This part closes the top of a small suction fan's spiral housing and carries the motor above the intake. Positions are from the fan's axis, heights from the floor.

The housing's rim lies at 24 mm, with screw posts at (-34.6, 6.5), (41, 4) and (-8, 32.9). The impeller's intake neck is 30.2 mm across outside and 28 inside, and ends at 25 mm. The motor, 28 mm across and 51 g, stands upright with its face at 33 mm. It has an 8 mm spigot and M2.5 threads 8 mm to each side. Air must reach the intake from all round, beneath the motor.

Three rubber grommets, with grooves 6.5 mm across and 1.5 wide, carry the whole fan at (-47, -4), (50, -8) and (-27, 30). A hood sits on top. A foam frame 102 mm wide seals against the front at y = -39.8, from 21.5 mm up. Motor torque is 8 mN m at most. Build rate: 20,000 a year.

I combine lid and motor stand, so one moulding sets the impeller's place in its eye. It is ABS, 1.5 mm thick to suit the grommets' grooves.

The eye is about 31.2 mm across and leaves 0.5 mm round the rotating neck, which keeps the leak back into the intake small. Four legs, 2 mm thick, rise from the plate to a 24.4 mm disc that takes the motor. Between them about 545 mm² stays open, nine tenths of the neck's own area.

The space under the disc is a cone that narrows upward. A mould core can therefore reach up through the eye and form the disc's underside without a side action. At the front, a sill drops from the plate to 21.5 mm, so that the foam's lower edge has a full face to press on. Clearance holes match the housing's posts.

The model, in CadQuery:

```python
"""Scroll cover."""

import cadquery as cq

RIB_DRAFT = 0.6
SIDES = (1, -1)  # left, right
CLEAR_22 = 2.5
EYE_D = 28
SCROLL_TOP = 24
SPIDER_Z = 31.5
FAN_WALL = 1.5
FAN_MOTOR_SCREW = 8
MOUTH_Y = -39.8
MOUTH_Z = (21.5, 55)
FAN_SCREWS, FAN_MOUNTS = [(-34.6, 6.5), (41, 4), (-8, 32.9)], [(-47, -4), (50, -8), (-27, 30)]
GROMMET_HOLE = 6.5


def rods(points, d, z0, z1):
    return cq.Workplane("XY", origin=(0, 0, z0)).pushPoints(points).circle(d / 2).extrude(z1 - z0)


top = SCROLL_TOP + FAN_WALL

# Plate corners (x, y, radius)
corners = [
    (-51, MOUTH_Y, 0), (51, MOUTH_Y, 0), (51, -22, 3), (57, -14, 5), (57, -2, 5), (45, 8, 3), (40.5, 22, 2),
    (15, 33, 3), (-8, 37, 3), (-33, 37, 6), (-36, 16, 3), (-54, 2, 6), (-54, -12, 5), (-51, -22, 3),
]
cover = (
    cq.Workplane("XY", origin=(0, 0, SCROLL_TOP))
    .polyline([(x, y) for x, y, r in corners])
    .close()
    .extrude(FAN_WALL)
)
for x, y, r in corners:
    if r:
        cover = cover.edges(cq.selectors.NearestToPointSelector((x, y, SCROLL_TOP + FAN_WALL / 2))).fillet(r)

# sill for the gasket
sill = (
    cq.Workplane("XY")
    .box(102, 1.4, SCROLL_TOP - MOUTH_Z[0], centered=(True, False, False))
    .translate((0, MOUTH_Y, MOUTH_Z[0]))
)
cover = cover.union(sill)

# Four legs hold the motor over the eye
leg = (
    cq.Workplane("XZ")
    .polyline([(10, top - 0.5), (21, top - 0.5), (15.5, SPIDER_Z + FAN_WALL), (10, SPIDER_Z + FAN_WALL)])
    .close()
    .extrude(2, both=True)
    .intersect(cq.Workplane("XY", origin=(0, 0, top - 1)).rect(50, 2).extrude(40 - (top - 1), taper=RIB_DRAFT))
)
for angle in (45, 135, 225, 315):
    cover = cover.union(leg.rotate((0, 0, 0), (0, 0, 1), angle))
cover = cover.union(rods([(0, 0)], 24.4, SPIDER_Z, SPIDER_Z + FAN_WALL))

spider_room = (
    cq.Workplane("XZ")
    .polyline([
        (0, SCROLL_TOP - 5),
        (EYE_D / 2 + 1.7, SCROLL_TOP - 5),
        (EYE_D / 2 + 1.6, top),
        (12.3, SPIDER_Z),
        (0, SPIDER_Z),
    ])
    .close()
    .revolve(360, (0, 0, 0), (0, 1, 0))
)
cover = (
    cover.cut(spider_room)
    .cut(rods([(0, 0)], 8.1, 30, 35))
    .cut(rods([(s * FAN_MOTOR_SCREW, 0) for s in SIDES], 2.8, 30, 35))
    .cut(rods(FAN_SCREWS, CLEAR_22, 20, 30))
    .cut(rods(FAN_MOUNTS, GROMMET_HOLE, 20, 30))
)

result = cover
```
